- Closes one end of the cross arm of a welded steel machine base and carries the stub of a pallet guide.
- Datum: middle of the end face, which is 270 mm wide and 140 mm high.
- Behind it end two box beams, each 100 mm wide, 140 mm high, with 5 mm walls. They lie flush with the left and right edges, with 70 mm between them.
- The base's deck, 6 mm thick, is welded on along the top edge and ends flush with the outer face.
- The guide's stub, a tube 80 mm wide and 90 mm high, is welded on the outside. Its centre lies 69 mm toward the left edge and 26 mm up.
- The guide is 0.9 m long, and one floor anchor holds its far end. A pallet truck may push it sideways with 1 kN. At the stub this gives up to 180 Nm about the vertical.
- Hands and shins pass it; dry hall.
- 600 a year.

One plate across both beams closes them and the space between, and gives the stub one flat face to be welded to on three sides. The stub's top stands 26 + 45 = 71 mm up, 1 mm past the plate's edge, so the fourth weld goes on the deck's edge, which leaves 5 mm for it. The seam between deck and plate must be flush behind the stub. Two small caps would leave that space open.

The stub's left side stands 26 mm inside the beam's outer face, so the plate bends there. 180 Nm over the stub's 80 mm width is 2250 N. On a 26 mm lever and 90 mm of height, a 10 mm plate sees 2250 × 26 / 1500 = 39 MPa, which leaves plenty for harder knocks.

I laser-cut it from S235, which welds to the beams without trouble. It is a plain 270 x 140 mm rectangle with no holes, since everything is welded. At 270 mm long it still fits a 300 mm tumbler, which breaks the edges that people touch.

CAD program (build123d, mm):

```python
"""Wing end."""

from collections import namedtuple
from math import hypot
from build123d import *

BASE_Z0 = 10
DECK_Z = 156
DECK_T = 6
WING_W = 270
END_T = 10
BEAM_H = DECK_Z - DECK_T - BASE_Z0
CUT = Mode.SUBTRACT
Bore = namedtuple("Bore", "at along d depth tap tap_depth pitch sink ream flat", defaults=(0, 0, 0, 0, False, False))


def facing(at, z, x=None):
    return Plane(origin=at, z_dir=z, x_dir=x).location


def broken(points):
    """An outline in which a point's third number is the chamfer of that corner."""
    out = []
    for k, p in enumerate(points):
        if len(p) == 2:
            out.append(p)
            continue
        for q in (points[k - 1], points[(k + 1) % len(points)]):
            share = p[2] / hypot(q[0] - p[0], q[1] - p[1])
            out.append((p[0] + (q[0] - p[0]) * share, p[1] + (q[1] - p[1]) * share))
    return out


def outline(points, plane=Plane.XY, radius=0):
    with BuildSketch(plane) as sketch:
        with BuildLine():
            Polyline(*broken(points), close=True)
        make_face()
        if radius:
            fillet(sketch.vertices(), radius)
    return sketch.sketch


def spin(profile, at=Plane.XY, mode=Mode.ADD):
    """Revolves an (r, z) profile about the plane's z axis."""
    revolve(outline(profile, Plane(at.origin, at.x_dir, -at.y_dir)), Axis(at.origin, at.z_dir), mode=mode)


def drill(bores):
    """Drilled holes with their points; threads are plain, at the major diameter."""
    for kind in dict.fromkeys(b[2:] for b in bores):
        b = Bore(None, None, *kind)
        r, mouth = b.d / 2, (b.tap or b.d) / 2
        profile = [(0, -3), (b.sink / 2, -3), (b.sink / 2, 0), (mouth, b.sink / 2 - mouth)] if b.sink else [(0, -1), (mouth, -1)]
        profile += [(mouth, b.tap_depth), (r, b.tap_depth)] if b.tap else []
        with BuildPart(mode=Mode.PRIVATE) as tool:
            spin([*profile, (r, b.depth - (0 if b.flat else 0.3 * b.d)), (0, b.depth)])
        with Locations(*[facing(h.at, h.along) for h in bores if h[2:] == kind]):
            add(tool.part, mode=CUT)


def rect(us, vs):
    return [(us[0], vs[0]), (us[1], vs[0]), (us[1], vs[1]), (us[0], vs[1])]


points = rect((-WING_W / 2, WING_W / 2), (-BEAM_H / 2, BEAM_H / 2))
plane = Plane.XY
t = END_T
holes = ()
bores = ()
radius = 0

with BuildPart() as part:
    with BuildSketch(plane):
        add(outline(points, radius=radius))
        for u, v, d in holes:
            with Locations((u, v)):
                Circle(d / 2, mode=CUT)
    extrude(amount=t, dir=plane.z_dir)
    drill(bores)

result = part.part
```
